An upright wall across the chassis of a rack-carrying vehicle, behind its drive wheels. Heights are from the floor, widths from the centre line.
- Stands on the floor plate, whose top is at 30 mm.
- Joins two spines at 176 mm each side, two tail walls in line behind them, two pivot cheeks with outer faces at 292 mm, and a lift-motor wall at 21 mm left.
- At every lift the connecting rod pulls that motor wall forward with 11.5 kN. The motor wall is 156 mm long, and is also welded to the floor plate along its foot and to a bulkhead at its rear end.
- A connecting rod, 20 mm thick, passes through at 80 mm left and sweeps heights of about 45 to 125 mm. For fitting it goes through 26 mm further left.
- The wall ends the swing of two rockers at 2.5 degrees. Each is a plate at 325 to 345 mm, pivoted 94 mm ahead at height 85, with a slot 24 mm wide from 77.7 to 132.2 mm high.
- A lifting platform comes down to 217 mm; leave 25 mm for a finger.
- Cables pass on both sides.
- 300 a year.

Everything here lies in one plane, so one laser-cut plate of 8 mm S355 does it, with two tabs that stand in slots of the floor plate and locate it for welding.

The rocker stops come free with the outline. Each end runs out into a finger from 320 to 350 mm, through the rocker's slot with 5 mm to spare on both sides. At 2.5 degrees the slot moves 98 x sin 2.5 = 4.3 mm at the wall's far face, so the finger spans 82 to 128 mm.

The top is at 190 mm, 27 below the platform. The rod's window runs from 62 to 120 mm left and from 40 to 145 mm high, which covers the sweep and the sideways shift at fitting. That leaves a 45 mm bar above it. The bar can't carry the lift's push across to the spines: flatwise it has 45 x 8²/6 = 480 mm³, and 11.5 kN would bend it with 200 N m even with both ends held, which is 420 MPa. The motor wall's foot takes the push into the floor plate, at 11,500 / (156 x 5) = 15 MPa. This wall keeps the motor wall from tipping, and is pressed down in its own plane with about 10 kN. Some 6 kN of that cross the rod's window; edgewise the bar has 8 x 45²/6 = 2700 mm³, so 6000 x 29 / 2700 = 64 MPa. The window's corners get a 20 mm radius. A larger window right of the motor wall and two outer ones pass the cables. The other 4 kN cross the larger one, which is 125 mm wide and leaves a 30 mm bar above it and a 25 mm strip below. The bar has 8 x 30²/6 = 1200 mm³, so alone it would see 4000 x 62.5 / 1200 = 208 MPa. The strip takes 25³ / (30³ + 25³) = 37% of the load, which leaves about 130 MPa in the bar, the most in this wall; S355 yields at 355 MPa.

The part in CadQuery (millimetres):

```python
"""Cross wall. Holds the rear ends of both pivot cheeks, and ends in the rockers' stop fingers.

Y is the height from the floor, X runs to the left from the centre line, and the thickness lies about z = 0.
"""

import cadquery as cq

SIDES = (1, -1)  # left, right
BASE_Z, BASE_T = 25, 5
BASE_TOP = BASE_Z + BASE_T
WEB = 8
SPINE_Y, SPINE_TOP = 172, 190  # the lowered carrier leaves a finger 27 above the walls
CHEEK_Y = 292
ROD_WINDOW_TOP = 145
ROD_WINDOW_R = 20
TAB_L = 20
TAB_H = 4
STUB_L = 60
PIVOT_FLANGE_T = 14
SPOT = 1
ROCKER_Y = CHEEK_Y - SPOT + PIVOT_FLANGE_T + STUB_L / 2
STOP_TOP, STOP_REACH = 56, 15  # here: a finger reaches 15 to each side of its rocker's middle, and the wall's ends turn outward to the fingers 10 under STOP_TOP
FINGER_Z = (82, 128)
ROD_Y = 80
TABS = (-240, 240)  # where its tabs lie along it


def window(x0, x1, y0, y1, radius=12):
    return (
        cq.Workplane("XY")
        .box(abs(x1 - x0), abs(y1 - y0), 2 * WEB)
        .edges("|Z")
        .fillet(radius)
        .translate(((x0 + x1) / 2, (y0 + y1) / 2, 0))
    )


neck, tip = ROCKER_Y - STOP_REACH, ROCKER_Y + STOP_REACH
half = [
    (CHEEK_Y, BASE_TOP),
    (CHEEK_Y, STOP_TOP - 10),
    (neck, FINGER_Z[0]),
    (tip, FINGER_Z[0]),
    (tip, FINGER_Z[1]),
    (neck, FINGER_Z[1]),
    (SPINE_Y + 20, SPINE_TOP),
]

wall = (
    cq.Workplane("XY")
    .polyline(half + [(-x, y) for x, y in half[::-1]])
    .close()
    .extrude(WEB / 2, both=True)
)
wall = wall.edges("|Z and >Y").fillet(10)
wall = wall.edges("|Z").filter(lambda e: abs(abs(e.Center().x) - neck) < 0.01).fillet(6)
wall = wall.edges("|Z and (<X or >X)").fillet(3)

tabs = (
    cq.Workplane("XY")
    .pushPoints([(x, BASE_TOP) for x in TABS])
    .rect(TAB_L, 2 * TAB_H)
    .extrude(WEB / 2, both=True)
)
wall = wall.union(tabs)

wall = wall.cut(window(ROD_Y - 18, ROD_Y + 40, 40, ROD_WINDOW_TOP, ROD_WINDOW_R))  # the connecting rod, at any angle of the crank
wall = wall.cut(window(-150, -25, 55, 160, 25))
for s in SIDES:
    wall = wall.cut(window(s * 192, s * 255, 50, 130, 15))  # cable ways

result = wall
```
